A key passes through the face of a wooden mirror frame to a lock behind it, and this part frames the hole and guides the key. From the key's axis, the frame has a through slot 9.5 mm wide and 18.5 long, centred 4.5 mm below; the frame is 15 mm thick and may be recessed up to 3 mm from the front, and the part may stand 2 mm proud. The key's pipe is 5 mm in diameter, with a bit 2.5 thick reaching 10 mm down from the axis. It is used daily and seen up close, and 20,000 a year are wanted.

Daily use would let the key's bit chew the wooden slot, so the plate carries a sleeve that lines it. Plate, sleeve and keyhole in one piece suit zinc die casting at this volume, with a dark plated finish.

The keyhole has a 6.5 mm round head and a tail 3.23 mm wide at the waist, 11.5 long, which clears the bit by 0.37 mm a side. The plate follows the same shape, 13 mm across its head, and covers the slot all round. It is 3 mm thick, set 2 mm into the wood, so 1 mm stands proud with a 0.8 mm rounded edge.

The sleeve is 9.3 mm wide, 0.1 mm free on each side, and ends 3 mm short of the frame's back. Plate and sleeve taper away from each other, so each leaves its half of the die along the key's axis. Glue in the recess holds the part.

The model, in FreeCAD:

```python
"""Escutcheon. The key's axis is Z, with the front toward +Z and the plate's back on z = 0; down is -X."""

import math

import FreeCAD as App
import Part
from FreeCAD import Vector

GLUE = 0.1  # play round the sleeve
KEYHOLE_R = 3.25
KEYHOLE_TAIL = (3, 4.5, 11.5, 0.6)
ESCUTCHEON_R = 6.5
ESCUTCHEON_TAIL = (11, 14, 15, 2)
ESCUTCHEON_T = 3
KEYWAY_W, KEYWAY_L, SLEEVE_L, DIE_DRAFT = 9.5, 9, 10, 1.8


def line(start, end):
    return Part.LineSegment(start, end).toShape()


def arc(start, middle, end):
    return Part.Arc(start, middle, end).toShape()


def keyhole(radius, tail):
    """A round head with a flared tail toward -X."""
    waist, foot, length, corner = tail

    # the tail's upper side: its direction, outward normal and distance from the axis
    flare = math.atan2((foot - waist) / 2, length - radius / 2)
    along = Vector(-math.cos(flare), math.sin(flare), 0)
    normal = Vector(math.sin(flare), math.cos(flare), 0)
    side = normal.dot(Vector(-radius / 2, waist / 2, 0))

    # centres of the corner arcs at the head and at the foot
    reach = math.sqrt((radius + corner) ** 2 - (side + corner) ** 2)
    neck = normal * (side + corner) + along * reach
    reach = (length - corner + normal.x * (side - corner)) / math.cos(flare)
    heel = normal * (side - corner) + along * reach

    # tangent points, from the head to the foot
    a = neck * (radius / (radius + corner))
    b = neck - normal * corner
    c = heel + normal * corner
    d = heel - Vector(corner, 0, 0)

    def below(v):
        return Vector(v.x, -v.y, 0)

    def rounding(center, start, end):
        middle = center + (start + end - center * 2).normalize() * corner
        return arc(start, middle, end)

    return Part.Wire([
        arc(below(a), Vector(radius, 0, 0), a),
        rounding(neck, a, b),
        line(b, c),
        rounding(heel, c, d),
        line(d, below(d)),
        rounding(below(heel), below(d), below(c)),
        line(below(c), below(b)),
        rounding(below(neck), below(b), below(a)),
    ])


def drafted(outline, height, draft):
    """A solid from z = 0 to height that narrows by the draft angle."""
    inset = abs(height) * math.tan(math.radians(draft))
    end = outline.makeOffset2D(-inset, join=2).Wires[0].translated(Vector(0, 0, height))
    return Part.makeLoft([outline, end], True, True)


opening = keyhole(KEYHOLE_R, KEYHOLE_TAIL)

plate = drafted(keyhole(ESCUTCHEON_R, ESCUTCHEON_TAIL), ESCUTCHEON_T, 2 * DIE_DRAFT)
plate = plate.cut(drafted(opening, ESCUTCHEON_T, -2 * DIE_DRAFT))
front = max(plate.Faces, key=lambda f: f.CenterOfMass.z)
plate = plate.makeFillet(0.8, front.Edges)

# a sleeve lines the key's way through the stile
sleeve_w = KEYWAY_W - 2 * GLUE
r = sleeve_w / 2
slot = Part.Wire([
    arc(Vector(0, -r, 0), Vector(r, 0, 0), Vector(0, r, 0)),
    line(Vector(0, r, 0), Vector(-KEYWAY_L, r, 0)),
    arc(Vector(-KEYWAY_L, r, 0), Vector(-KEYWAY_L - r, 0, 0), Vector(-KEYWAY_L, -r, 0)),
    line(Vector(-KEYWAY_L, -r, 0), Vector(0, -r, 0)),
])
sleeve = drafted(slot, -SLEEVE_L, DIE_DRAFT).cut(drafted(opening, -SLEEVE_L, -DIE_DRAFT))

result = plate.fuse(sleeve).removeSplitter()
Part.show(result)
```
